We need the black middle band of a ball-shaped camera robot, 95 mm across. It hides infrared receivers and emitters, which must work through it. From the ball's centre (z up, front at -y), its lower edge runs from z -13.8 in front through 0 at 60° round to 6 behind, and its upper edge from 29.5 through 30 to 16.

It snaps down onto six outward barbs, 2.8 mm wide, with tips at (±12.7, -39.3, -15.1), (±39.9, -16.5, -3.9) and (±18.3, 39.8, 0.9). The front pair hold by 45° ramps, the others by faces square to a line leaning 11° forward. Four cap hooks, 6 mm wide, must catch upward at (±33, -11, 17) and (±37.1, 11, 12.2).

A conical lens ring, 13.5 mm across and 23° a side, sits on an axis rising 10°. A heart 12 mm wide sits 18.4° to +x and 19.8° up. Someone may snatch up the 280 g robot by this band: allow 8 N.

The band must look black and pass infrared, so it is injection moulded in infrared-passing polycarbonate from a polished tool. The wall is 2 mm.

I draw it along the 11° line of the barbs. That also suits the sloping lower edge, which then stays within 5 mm of the band's own equator, and the inside flares below the equator so the core comes out.

Six loop tabs, about 7 mm wide and 1 mm thick, reach down inside. Each has a 3.8 x 2.4 mm window over a 1.6 mm bar that drops past its barb. If only two tabs take the 8 N, each bar bends under 4 N x 3.8 / 4, about 9 MPa. The windows are cut square to the nearest side, so slides from four sides can form them all.

Pairs of thin ribs give the cap's hooks their ledges without a thick lump behind a glossy face. The lens hole is a cone that opens outward, so the ring seats itself for gluing.

The tabs' own roots would be such lumps if they were solid out to the skin: they would make the 2 mm wall up to 4.8 mm thick over some 7 mm of width, which would sink in the polished face. So each root is cored from below with a pocket 4.9 mm wide at its mouth between tab and skin, leaving a rib of 1.2 to 1.4 mm at each side to keep the tab stiff. The core needs some 0.6 mm of steel at its tip, so at the front and side tabs about 4 mm (skin 2, tip 0.6, tab 1.4) remains where the tab runs into the skin at the pocket's top; the first mouldings must show whether that still marks. At the rear the band's upper edge lies at about that height, and a closed pocket would leave only a film under it. The two rear pockets therefore run out at the upper edge, hidden under the cap, and those tabs hang on their side ribs, which are some 11 mm high.

The part in CadQuery (millimetres):

```python
"""Visor. Built along its own draw."""

import math
import cadquery as cq

BALL_R = 47.5
WALL = 2.0
DRAFT = 1.0
SEAM_STEP = 15  # the seams' heights are given at every so many degrees from the front to the back
LOWER_SEAM = (-13.8, -12.1, -8.2, -3.9, 0, 2.3, 3.4, 3.9, 4.3, 4.8, 5.4, 5.8, 6)
UPPER_SEAM = (29.5, 29.9, 30.7, 30.9, 30, 28.2, 25.8, 23.2, 20.8, 18.8, 17.2, 16.3, 16)
RIB = 1.1
RAKE = 11
TABS = ((17, 6.1), (67, 7), (155, 5.7))  # loop tabs on each side: bearing and length
TAB_R, TAB_T, TAB_W, TAB_ROOT, TAB_BAR = 42.8, 1.05, 7.2, 16.7, 1.6
TAB_CORE_W, TAB_CORE_TOP = 5.1, 8.5  # the pocket between a tab's root and the skin; its core is still 0.6 thick at the top
WINDOW_W = 3.8
WINDOW_H = 2.4
LENS_TILT, RING_D, RING_CONE, RING_FACE, RING_BACK = 10, 13.6, 23, 47, 45.3
HEART_BEARING = 18.4
HEART_RISE = 19.8
HEART_ROLL = -7
HEART = ((0, -6.2), (4.1, -2.6), (6, 1), (4.8, 4.1), (2.1, 5.4), (0, 4))
HOOKS = ((33, -11, 17), (37.1, 11, 12.2))  # the cap's hooks, on each side: outer face x, y and height of the catch
HOOK_GAP = 0.2
HOOK_ROOT = 18
ORIGIN, X_AXIS, Z_AXIS = (0, 0, 0), (1, 0, 0), (0, 0, 1)
RAKED = cq.Location(ORIGIN, X_AXIS, RAKE)


def sin(degrees):
    return math.sin(math.radians(degrees))


def cos(degrees):
    return math.cos(math.radians(degrees))


def tan(degrees):
    return math.tan(math.radians(degrees))


def polar(r, bearing, z=0.0):
    """The point at radius r, so many degrees round from the front toward +x."""
    return cq.Vector(r * sin(bearing), -r * cos(bearing), z)


def facing(body, bearing):
    """Turns a body's +x side to point outward at that bearing."""
    return body.rotate(ORIGIN, Z_AXIS, bearing - 90)


def placed(location, point):
    return cq.Vector(*(location * cq.Location(point)).toTuple()[0])


def seam_z(seam, bearing):
    k, rest = divmod(abs(bearing), SEAM_STEP)
    return seam[k] + (seam[k + 1] - seam[k]) * rest / SEAM_STEP if rest else seam[k]


def pin(d, root, tip, draft=DRAFT):
    """A round boss, or the hole that a core pin leaves: d across at height tip, and wider by the draft at height root."""
    wide = d / 2 + abs(tip - root) * tan(draft)
    low, high = (wide, d / 2) if root < tip else (d / 2, wide)
    return cq.Workplane(obj=cq.Solid.makeCone(low, high, abs(tip - root), cq.Vector(0, 0, min(root, tip))))


def drafted(w, l, root, tip, draft=DRAFT):
    """A block that is w x l at height root and narrows toward height tip."""
    plane = cq.Plane(origin=(0, 0, root), xDir=(1, 0, 0), normal=(0, 0, tip - root))
    return cq.Workplane(plane).rect(w, l).extrude(abs(tip - root), taper=draft)


def globe(depth=0.0):
    return cq.Workplane().sphere(BALL_R - depth).rotate(ORIGIN, Z_AXIS, 90)


def under(seam):
    """All that lies below a seam; the joint face is square to the skin."""
    heights = (*seam, *seam[-2:0:-1])
    rays = [polar(math.sqrt(BALL_R**2 - z**2), SEAM_STEP * k, z) * (1 / BALL_R) for k, z in enumerate(heights)]

    def ring(points):
        edge = cq.Edge.makeSpline(points, periodic=True, parameters=list(range(len(points) + 1)))
        return cq.Wire.assembleEdges([edge])

    def flat(r, z):
        return ring([polar(r, SEAM_STEP * k, z) for k in range(len(rays))])

    return cq.Solid.makeLoft(
        [flat(150, -100), ring([v * 150 for v in rays]), ring([v * 20 for v in rays]), flat(5, sum(seam) / len(seam) / 4)],
        True,
    )


def flare():
    """Opens a shell's room past its equator, so that the core draws."""
    return pin(2 * (BALL_R - WALL) - 0.1, -9, 1, draft=2 * DRAFT).rotate(ORIGIN, Z_AXIS, 90)


def tab_end(bearing, length):
    """Height of a loop tab's end, along the visor's draw."""
    z = seam_z(LOWER_SEAM, bearing)
    return placed(RAKED.inverse, polar(math.sqrt(BALL_R**2 - z * z), bearing, z)).z - length


ALL_TABS = [(side * bearing, tab_end(bearing, length)) for bearing, length in TABS for side in (-1, 1)]


def tab_window(bearing, end, reach):
    """A tab's window, drawn square to the nearest side of the visor."""
    window = cq.Workplane().box(reach, WINDOW_W, WINDOW_H, centered=(False, True, False)).translate((-1.5, 0, 0))
    return facing(window, 90 * round(bearing / 90)).translate(polar(TAB_R, bearing, end + TAB_BAR))


def heart_prism(grow):
    """The heart, upright on the skin, and drawn toward the visor's front."""
    tangent = (
        RAKED.inverse
        * cq.Location(ORIGIN, Z_AXIS, HEART_BEARING)
        * cq.Location(ORIGIN, X_AXIS, 90 - HEART_RISE)
        * cq.Location(ORIGIN, Z_AXIS, HEART_ROLL)
    )
    outline = (*HEART, *((-x, y) for x, y in HEART[-2:0:-1]))
    corners = [placed(tangent, (x, y, BALL_R)).normalized() * BALL_R for x, y in outline]
    return (
        cq.Workplane("XZ", origin=(0, -BALL_R / 2, 0))
        .polyline([(p.x, p.z) for p in corners])
        .close()
        .offset2D(grow, "arc")
        .extrude(BALL_R)
    )


def lens_hole():
    d = RING_D - 2 * (RING_FACE - RING_BACK + 1) * tan(RING_CONE)
    return pin(d, RING_FACE + 1, RING_BACK - 1, draft=RING_CONE).rotate(ORIGIN, X_AXIS, 90 - LENS_TILT - RAKE)


back = RAKED.inverse
roots = cq.Workplane()
for bearing, end in ALL_TABS:
    root = drafted(5.1, TAB_W + 0.5, TAB_ROOT, end, draft=0.6).translate((TAB_R + 2.3, 0, 0))
    roots = roots.union(facing(root, bearing))
    top = TAB_CORE_TOP if abs(bearing) < 90 else TAB_ROOT + 1  # the rear pockets run out at the upper edge
    pocket = drafted(5, TAB_CORE_W, end - 1, top, draft=0.6).translate((TAB_R + 3, 0, 0))
    roots = roots.cut(facing(pocket, bearing))  # the skin and the tab, added below, bound it
for x, y, z in HOOKS:  # ribs that the cap's hooks catch under
    for side, off in ((-1, -1), (-1, 1.9), (1, -1), (1, 1.9)):
        foot = back * cq.Location((side * (x + HOOK_GAP + 5), y + off, z))
        rib = (
            drafted(10 + 2 * HOOK_ROOT * tan(0.55), RIB + 0.5, HOOK_ROOT, -1, draft=0.55)
            .translate(foot.toTuple()[0])
            .cut(cq.Workplane(cq.Plane(foot)).rect(12, 12).extrude(-4))
        )
        roots = roots.union(rib)
roots = roots.intersect(globe(WALL / 2))

visor = globe().cut(globe(WALL)).cut(flare()).union(roots).cut(under(LOWER_SEAM).moved(back))
for bearing, end in ALL_TABS:
    tab = drafted(TAB_T + 0.5, TAB_W + 0.5, TAB_ROOT, end, draft=0.6).translate((TAB_R + TAB_T / 2, 0, 0))
    visor = visor.union(facing(tab, bearing)).cut(tab_window(bearing, end, 3.6))
visor = visor.intersect(under(UPPER_SEAM).moved(back)).cut(lens_hole()).cut(heart_prism(0.05))

result = visor
```
